Barrels of 6.5 to 30 mm lie on this block of a syringe pump, their flanges pushed against its left face with 89 N. Take x from that face, y from the lead screw and z from the deck below. Two 5.96 mm rods end in the block at y = ±17.8, z = 11.1. The screw's 4 mm journal enters at z = 11.1 through a bush 8 mm across and 8 mm long, and ends at x = 32.2. On it go a thrust bearing (9 mm across, 4 long) that presses left with up to 152 N, or an estimated 335 N in a stall, and a pulley (13 mm across, 15 long), both fitted after the screw; the belt leaves downward. A 7.95 mm clamp post slides and turns at x = 14.8, y = 23.8. M4 screws hold the block from below. We need 1,200 a year.

Flange and bearing load the block in opposite directions, so one solid piece can close the thrust. It is milled from aluminium 6061-T6 and anodised, 50.8 × 52.8 × 28 mm.

The V is 120° and 6.6 mm deep. The smallest barrel stands 0.4 mm above the top, where a clamp can press it, and the largest still touches the flanks, 7.5 mm off centre.

A pocket from below starts at x = 11, and the wall in front of it takes the bearing. It runs to x = 48, which leaves 15.8 mm beyond the screw's end, enough to slide the 15 mm pulley on. It is 19.4 mm high and leaves 2 mm under the V.

The rods stand in blind seats 10 mm deep; bored right through, the rear one would cut into the post's bore. The post's 8 mm bore uses the full 28 mm height as its guide. Four M4 holes sit clear of the pocket.

The model, in CadQuery:

```python
"""Syringe holder. Its origin lies under its left face, on which the barrel's flange bears."""

import math
import cadquery as cq

TAP_DRILL = {3: 2.5, 4: 3.3}
LEAD_IN = 0.3  # chamfer at the mouth of a bore
DRILL_POINT = 140
AXIS_H = 11.1  # rods and screw over the deck
ROD_HOLE = 6
ROD_Y = 17.8
ROD_SEAT_L = 10
ROD_DRILL, ROD_DRILL_L = 5.8, 10.6  # room for the reamer's lead
BLOCK_FRONT = -23.8
TOP_R = 6
BLOCK_SCREW_Y = 8
BLOCK_THREAD_L, BLOCK_DRILL_L = 10.5, 13
HOLDER_L, HOLDER_H, HOLDER_REAR = 50.8, 28, 29
V_ANGLE, V_DEPTH = 120, 6.6  # for barrels of 6.5 to 30
V_HALF = V_DEPTH * math.tan(math.radians(V_ANGLE / 2))
HOLDER_SCREWS = [(x, s * y) for x, y in ((4.85, BLOCK_SCREW_Y), (42, 17)) for s in (-1, 1)]
POCKET_X, POCKET_Y, POCKET_H, POCKET_R = (11, 48), (-12, 9.5), 19.4, 3.5  # bearing, pulley and belt slide onto the screw's end inside it
BUSH_OD, BUSH_L, BUSH_SUNK = 8, 8, 1
JOURNAL_CLEAR_D, JOURNAL_CLEAR_L = 4.5, 12
POST_X, POST_Y = 14.8, 23.8  # on the holder
POST_HOLE = 8


def along_x(tool, x=0, y=0, z=0):
    return tool.rotate((0, 0, 0), (0, 1, 0), 90).translate((x, y, z))


def bore(d, depth, lead_in=0.0, point=False):
    """A hole from z = 0 along +z, with its lead-in and the cone of its drill."""
    r = d / 2
    tip = r / math.tan(math.radians(DRILL_POINT / 2)) if point else 0
    mouth = [(r + lead_in, 0), (r, lead_in)] if lead_in else [(r, 0)]
    return (
        cq.Workplane("XZ")
        .polyline([(0, 0), *mouth, (r, depth), (0, depth + tip)])
        .close()
        .revolve(360, (0, 0, 0), (0, 1, 0))
    )


def tapped(m, thread_l, drill_l):
    """A blind tapped hole from z = 0 along +z."""
    return bore(m, thread_l).union(bore(TAP_DRILL[m], drill_l, point=True))


holder = (
    cq.Workplane("YZ")
    .polyline([
        (BLOCK_FRONT, 0),
        (HOLDER_REAR, 0),
        (HOLDER_REAR, HOLDER_H),
        (V_HALF, HOLDER_H),
        (0, HOLDER_H - V_DEPTH),
        (-V_HALF, HOLDER_H),
        (BLOCK_FRONT, HOLDER_H),
    ])
    .close()
    .extrude(HOLDER_L)
    .edges("|X").edges("<Y").edges(">Z")
    .fillet(TOP_R)
)

pocket = (
    cq.Workplane("XY")
    .box(POCKET_X[1] - POCKET_X[0], POCKET_Y[1] - POCKET_Y[0], POCKET_H, centered=(True, True, False))
    .edges("|Z")
    .fillet(POCKET_R)
    .translate((sum(POCKET_X) / 2, sum(POCKET_Y) / 2, 0))
)
holder = holder.cut(pocket)

for s in (-1, 1):
    holder = holder.cut(along_x(bore(ROD_HOLE, ROD_SEAT_L, LEAD_IN), 0, s * ROD_Y, AXIS_H))
    holder = holder.cut(along_x(bore(ROD_DRILL, ROD_DRILL_L, point=True), 0, s * ROD_Y, AXIS_H))

holder = holder.cut(along_x(bore(BUSH_OD, BUSH_SUNK + BUSH_L, LEAD_IN), 0, 0, AXIS_H))
holder = holder.cut(along_x(bore(JOURNAL_CLEAR_D, JOURNAL_CLEAR_L), 0, 0, AXIS_H))

holder = holder.cut(
    bore(POST_HOLE, HOLDER_H, LEAD_IN)
    .rotate((0, 0, 0), (1, 0, 0), 180)
    .translate((POST_X, POST_Y, HOLDER_H))
)

for x, y in HOLDER_SCREWS:
    holder = holder.cut(tapped(4, BLOCK_THREAD_L, BLOCK_DRILL_L).translate((x, y, 0)))

result = holder
```
